This cover keeps fingers, stones and most rain out of a gear pair that turns a levelling staff. Measure sideways from the staff's turning axis and in height from the cover's underside. It rests on four 10 mm posts at ±60 and ±58 mm, each with an M4 screw through it. The posts stand 21 mm high on a plate that reaches at least as far out as the cover. The large gear is 122 mm across, its top 5 mm below, with one screw head only 1 mm below. The pinion is 32 mm across, 75 mm from the axis in the direction of the ±58 spacing. The staff comes up through the middle in a gimbal ring 68 mm across and 12 high, centred 9 mm below and tilting up to 12 degrees. Loads are a leaning hand and road shake. Ten a year.

With just 1 mm over the highest screw head, the cover must stay flat when someone leans on it, so its top is 3 mm aluminium. It is milled from 6061 plate in one piece with its side wall, and anodised. Bent sheet would leave gaps beside the pinion, where the lobe meets the square.

The outline follows what it hides. A 140 mm square covers the large gear and the posts. A lobe 54 mm wide reaches out to 101 mm and covers the pinion, whose teeth end at 91. Corners are rounded to 8 mm, as hands work round it.

The opening cannot simply fit the staff. Tilted 12 degrees, the edge of the gimbal ring rises 34 sin 12° + 6 cos 12° = 12.9 mm above its centre, and the plate's underside is only 9 above. So the ring comes up into the opening. At 88 mm it leaves the 68 mm ring 10 mm all round and still covers the teeth. The post holes are 4.5 mm.

A flat cover would guard the gears only from above. Its sides would be open to a height of 21 mm, and the large gear's teeth run just 70 − 61 = 9 mm inside the edge, so a finger or a stone could still get into the mesh. So a wall 2 mm thick hangs 20.5 mm down from the edge, all round. Inside, it clears the teeth by 68 − 61 = 7 mm and the posts by 68 − 65 = 3 mm. It ends 21 − 20.5 = 0.5 mm above the plate below, so the cover sits on its posts alone, and rain that falls through the opening can run out.

CAD program (CadQuery, mm):

```python
"""Top plate."""

import cadquery as cq

CLEAR = {3: 3.4, 4: 4.5, 5: 5.5, 6: 6.6}
HOLDER_R = 70
HOLDER_LOBE = (54, 101)
HOLDER_CORNER = 8
POSTS = (120, 116)
TOP_T = 3
TOP_OPENING = 88
TOP_WALL = (2, 20.5)  # thick and high; it ends 0.5 above the plate that the posts stand on


def holder_outline(tail):
    r, (wide, reach) = HOLDER_R, HOLDER_LOBE
    points = [(-tail, -r), (-wide / 2 - 12, -r), (-wide / 2, -reach), (wide / 2, -reach), (wide / 2 + 12, -r), (r, -r), (r, r), (-tail, r)]
    return cq.Sketch().polygon(points + points[:1]).vertices().fillet(HOLDER_CORNER).reset()


wall = holder_outline(HOLDER_R).wires().offset(-TOP_WALL[0], mode="s").reset()

plate = (
    cq.Workplane("XY")
    .placeSketch(holder_outline(HOLDER_R))
    .extrude(TOP_T)
    .union(cq.Workplane("XY").placeSketch(wall).extrude(-TOP_WALL[1]))  # keeps fingers and stones out from the sides
    .faces(">Z")
    .workplane(origin=(0, 0, 0))
    .hole(TOP_OPENING)
    .faces(">Z")
    .workplane(origin=(0, 0, 0))
    .rarray(*POSTS, 2, 2)
    .hole(CLEAR[4])
)

result = plate
```
